A drone's satellite receiver board, about 7 g with its ceramic antenna, is to be carried softly at four points, so that hard knocks reach it weakened and the screws don't strain it. At each point the board is 1.0 mm thick with a 4.2 mm hole; measured from its underside, a 3.0 mm spigot rises through the hole from a 4.4 mm column that ends at −1.0 mm, and a screw with a 4 mm flange seats on the spigot at +1.7 mm. That makes 240,000 mounts a year, for 0 to 40 °C.

Soft support in every direction means rubber between board and spigot as well as above and below the board. A one-piece grommet does that, and its lips hold it in the board before the board is fitted.

It is compression moulded in silicone, which stays soft over the whole temperature range and stretches enough to be pulled through the hole.

The neck fills the 4.2 mm hole and leaves a 0.6 mm wall round the spigot. A lip on each side is 1.0 mm high and 5.4 mm across, so it overlaps the board by 0.6 mm all round. Each lip narrows toward its end, which helps it through.

Free, the grommet is 3.0 mm high; column and flange leave it 2.7 mm. The rubber round the spigot is thus squeezed by 0.3 mm in 3.0, or 10%, and swells against the hole, so the board can't rattle.

A 4 mm flange is 0.2 mm smaller than the board's hole, however, so in a hard knock only the soft upper lip would keep the board from slipping off over the screw. The screw's designer is therefore asked for a 5 mm flange, which overlaps the board by 0.4 mm all round. It covers the whole 4.8 mm end of the upper lip, so rubber lies between flange and board, and the grommet keeps its shape.

CAD program (build123d, mm):

```python
"""Board mount. A silicone grommet in the satellite board."""

import math
from build123d import *

BOARD_T = 1.0
MOUNT_LIP, MOUNT_BORE, MOUNT_NECK, MOUNT_D = 1.0, 3.0, 4.2, 5.4


def slope(degrees):
    return math.tan(math.radians(degrees))


def moved_in(corners, inset):
    """The corners of an outline that lies further in, each with +1 if it is an outside corner."""
    points = [Vector(c[0], c[1]) for c in corners]
    hand = math.copysign(1, sum(a.cross(b).Z for a, b in zip(points, points[1:] + points[:1])))
    out = []
    for a, b, c in zip(points[-1:] + points[:-1], points, points[1:] + points[:1]):
        u, v = (Vector(0, 0, hand).cross(w.normalized()) for w in (b - a, c - b))
        out.append((b + (u + v) * (inset / (1 + u.dot(v))), math.copysign(1, u.cross(v).Z * hand)))
    return out


def outline(corners, z=0.0, inset=0.0):
    """A closed wire through corners (x, y) or (x, y, radius)."""
    moved = moved_in(corners, inset)
    points, ends = [p + Vector(0, 0, z) for p, _ in moved], []
    for k, (b, corner) in enumerate(zip(points, corners)):
        u, v = (b - points[k - 1]).normalized(), (points[(k + 1) % len(points)] - b).normalized()
        run = max(corner[2] - inset * moved[k][1], 0.1) * slope(u.get_angle(v) / 2) if corner[2:] and corner[2] else 0
        ends.append((b - u * run, b + v * run, u, run))
    edges = []
    for (start, end, way, run), after in zip(ends, ends[1:] + ends[:1]):
        edges += ([Edge.make_tangent_arc(start, way, end)] if run else []) + [Edge.make_line(end, after[0])]
    return Wire(edges)


def turned(profile, x=0.0, y=0.0):
    """A solid of revolution about an upright axis, from a closed profile of (radius, z)."""
    return Pos(x, y) * Solid.revolve(Plane.XZ * Face(outline(profile)), 360, Axis.Z)


with BuildPart() as mount:
    half = [(MOUNT_BORE / 2, -MOUNT_LIP), (MOUNT_D / 2 - 0.3, -MOUNT_LIP), (MOUNT_D / 2, -0.3), (MOUNT_D / 2, 0), (MOUNT_NECK / 2, 0)]
    add(turned(half + [(r, BOARD_T - z) for r, z in reversed(half)]))

result = mount.part
```
